Three of these iron rings sit end to end on a servo motor's shaft, each carrying eight arc magnets and a third of the 11.1 Nm peak torque, at up to 5000 rpm. To cancel cogging, each ring's magnets must stand 5° round from those of the ring before, although the shaft has a single straight key. Measured from the axis, the shaft is 19.97 mm across, the key is 4 mm wide and reaches a radius of 11.5 mm, and the magnets, 38° wide and 25.3 mm long, rest on a radius of 16 mm; each ring has 25.4 mm of length, and 36,000 are needed a year. The magnets are fitted unmagnetised, and the assembled rotor is magnetised as a whole, north and south in turn.

The magnets turn with the ring, so its field is nearly steady and it need not be laminated. Pressed and sintered steel gives ribs and keyways without cutting, and only the bore is ground, to 20 mm for a bonded fit.

Three different rings would mean three dies. Instead one ring has three keyways, at 0°, 130° and 230°. The magnets' places repeat every 45°, so 130° is three places less 5°, and 230° is five places plus 5°. Three and five are odd, so rings with ready-magnetised magnets, all laid alike, would meet north to south; magnetising the assembled rotor avoids that. Putting each ring on a different keyway gives the three steps.

The keyways reach a radius of 11.8 mm, 0.3 mm above the key, and leave 4.2 mm of iron under the magnets. Eight ribs, 1.6 mm wide and 1 mm high, stand in the 2 mm gaps between magnets and place them while the adhesive cures. A lead-in at each end of the bore helps the ring onto the shaft.

CAD program (FreeCAD, mm):

```python
"""Rotor core."""

import FreeCAD as App
import Part
from FreeCAD import Vector

STACK_L = 76.2
POLES, ROWS = 8, 3
ROW_L = STACK_L / ROWS
CORE_D = 32
CORE_BORE = 20
CORE_RIB_W = 1.6
CORE_RIB_H = 1
KEYWAYS = (130, 0, 230)
KEY_W = 4
KEY_RISE = 1.8


def rounded_bar(r, angle, length, width, corner):
    """A bar along z with rounded corners, centred at radius r and turned to angle."""
    bar = Part.makeBox(length, width, ROW_L, Vector(r - length / 2, -width / 2, 0))
    bar = bar.makeFillet(corner, [e for e in bar.Edges if e.BoundBox.ZLength > ROW_L / 2])
    return bar.rotated(Vector(0, 0, 0), Vector(0, 0, 1), angle)


def core_bore():
    """The bore with its three keyways, one for each row's skew."""
    keys = [rounded_bar(CORE_BORE / 2, angle, 2 * KEY_RISE, KEY_W + 0.06, 0.25) for angle in KEYWAYS]
    return core_seat().multiFuse(keys)


def core_outline():
    # The cylinder's seam lies under the first rib
    body = Part.makeCylinder(CORE_D / 2, ROW_L)
    body = body.rotated(Vector(0, 0, 0), Vector(0, 0, 1), 180 / POLES)
    ribs = [
        rounded_bar(CORE_D / 2, (i + 0.5) * 360 / POLES, 2 * CORE_RIB_H, CORE_RIB_W, 0.3)
        for i in range(POLES)
    ]
    return body.multiFuse(ribs).removeSplitter()


def core_seat():
    """The bore as ground, with a lead-in at each end."""
    r = CORE_BORE / 2
    return Part.makeCylinder(r, ROW_L - 2, Vector(0, 0, 1)).multiFuse([
        Part.makeCone(r + 0.3, r, 1),
        Part.makeCone(r, r + 0.3, 1, Vector(0, 0, ROW_L - 1)),
    ])


core = core_outline().cut(core_bore()).removeSplitter()

result = core
Part.show(result)
```
